Please design the closure for the lower end of a prosthetic wrist. It keeps dust and fingers off a circuit board and lets three leads out.

It lies against the end of a round aluminium sleeve, 45 mm outside with a 32 mm opening. Measured from the sleeve's centre, the sleeve has M2 threads at a radius of 18 mm, at 15°, 105°, 195° and 285°. They go right through a ledge 4 mm thick, and the board lies directly on the ledge's far side, so nothing may come through.

The leads have a rubber grommet moulded on. Its groove is 6 mm in diameter and 1.5 mm wide, and its lips are 9 mm across. It belongs at a radius of 11 mm, at 120°. Users tug at the leads when they change batteries. Sweat reaches this end. Yearly need: 1,000.

Everything this cover has to do lies in one plane, so it is a flat disc, laser-cut with all its holes from 1.5 mm aluminium sheet. That thickness fills the grommet's groove, so a tug on the leads goes into the disc. Tumbling takes off the cut edges, and anodising protects the disc from sweat.

The disc is 45 mm across, flush with the sleeve. Four 2.2 mm holes clear the M2 screws. An M2 × 5 screw then reaches 3.5 mm into the 4 mm ledge and stops 0.5 mm short of the board.

The 6 mm hole for the grommet sits at a radius of 11 mm. The grommet's upper lip reaches out to 15.5 mm, just inside the sleeve's opening at 16 mm, so the cover still closes flat.

The model, in CadQuery:

```python
"""Bottom cover."""

import math
import cadquery as cq

M2_CLEAR = 2.2


def polar(radius, angle, centre=(0, 0)):
    return (centre[0] + radius * math.cos(math.radians(angle)), centre[1] + radius * math.sin(math.radians(angle)))


WRIST_D = 45  # outside of the sleeve, and of the cover
COVER_T = 1.5
RADIAL_ANGLES = (-120, -30, 60, 150)
LEDGE_R = 18
COVER_SCREWS = [polar(LEDGE_R, a + 45) for a in RADIAL_ANGLES]
OUTLET, OUTLET_D = polar(11, 120), 6

cover = (
    cq.Workplane("XY")
    .circle(WRIST_D / 2)
    .pushPoints(COVER_SCREWS)
    .circle(M2_CLEAR / 2)
    .pushPoints([OUTLET])
    .circle(OUTLET_D / 2)
    .extrude(COVER_T)
)

result = cover
```
